Each of a drone's four landing legs meets the underside of a level 2 mm hub plate at 19 degrees from upright, and this part joins the two. The datum is the point where the leg's axis meets the plate. Two 4.5 mm holes for M4 x 10 screws from above lie 8.5 mm either side of it, across the direction of the splay. The leg is a 20 x 1.5 mm tube that ends 17 mm down its axis, with a 4.5 mm cross hole at 35 mm, parallel to the line of the two screws. In a 3 g landing the leg pushes with 200 N along its axis and as much sideways. In flight it pulls instead: the battery cage, the lance and the full hose, about 28 kg in all, hang from the four legs. It is wet outdoor work, and 800 are needed a year.

Seen along the leg this is a round cup, so I turn it from 6061 and leave the slit and the slanted top to the mill, the top on an angle plate.

It is 27 mm across with a 20 mm bore, and grips 29 mm of the leg. The bore's floor at 17 mm takes the push, so the bolt needn't. A slit 5 mm wide and 24 mm long splits the mouth, and an M4 bolt through the leg's cross hole draws it shut, which takes up the tube's tolerance. In flight the same bolt keeps the leg from pulling out. Even if all 28 kg hung on one leg, that is 275 N, or 275 / (2 x 4 x 1.5) = 23 MPa on the tube's two walls, and less on the screws above than the landing gives.

The top is cut at 19 degrees to lie flat on the plate. Its two M4 threads run upright, square to the plate, and are 9 mm deep for 8 mm of screw.

The sideways 200 N acts about 32 mm down the leg's axis and pries over an edge 14 mm from the screws. That is about 460 N shared by two M4 screws, which they hold easily.

The part in OpenSCAD (millimetres):

```openscad
// Leg socket. Z along the leg; the slanted top lies against the lower plate, and the cross bolt draws the slit mouth shut.

$fn = 96;
eps = 0.01;

M4 = 4;
M4_PITCH = 0.7;
M4_CLEAR = 4.5;
SPLAY = 19;
SMALL_D = 20;
LEG_SOCKET_D = 27;
LEG_SOCKET_L = 46;
LEG_SOCKET_END = 17;
LEG_BOLT = 35;
LEG_SCREW_Y = 8.5;
LEG_SCREW_L = 9;
LEG_SLIT = [5, 24];

LEG_SOCKET_INSIDE = [
    [0, -LEG_SOCKET_END],
    [SMALL_D / 2, -LEG_SOCKET_END],
    [SMALL_D / 2, 0.6 - LEG_SOCKET_L],
    [SMALL_D / 2 + 0.6, -LEG_SOCKET_L]
];

// A hole down from the origin, open at the top.
module bore(d, depth) {
    translate([0, 0, -depth])
        cylinder(d = d, h = depth + eps);
}

// A blind thread ends in its core hole.
module blind(size, pitch, length) {
    bore(size, length);
    bore(size - pitch, length + 3 * pitch);
}

difference() {
    rotate_extrude()
        polygon(concat(
            LEG_SOCKET_INSIDE,
            [
                [LEG_SOCKET_D / 2, -LEG_SOCKET_L],
                [LEG_SOCKET_D / 2, LEG_SOCKET_D / 4],
                [0, LEG_SOCKET_D / 4]
            ]
        ));

    // the slanted top and the screw holes square to it
    rotate([0, SPLAY, 0]) {
        translate([-LEG_SOCKET_D, -LEG_SOCKET_D, 0])
            cube([2 * LEG_SOCKET_D, 2 * LEG_SOCKET_D, LEG_SOCKET_D]);
        for (y = [LEG_SCREW_Y, -LEG_SCREW_Y])
            translate([0, y, 0])
                blind(M4, M4_PITCH, LEG_SCREW_L);
    }

    // slit
    translate([-(LEG_SOCKET_D + 1) / 2, -LEG_SLIT[0] / 2, -LEG_SOCKET_L - eps])
        cube([LEG_SOCKET_D + 1, LEG_SLIT[0], LEG_SLIT[1] + eps]);

    // cross bolt
    translate([0, LEG_SOCKET_D / 2, -LEG_BOLT])
        rotate([-90, 0, 0])
            bore(M4_CLEAR, LEG_SOCKET_D + eps);
}
```
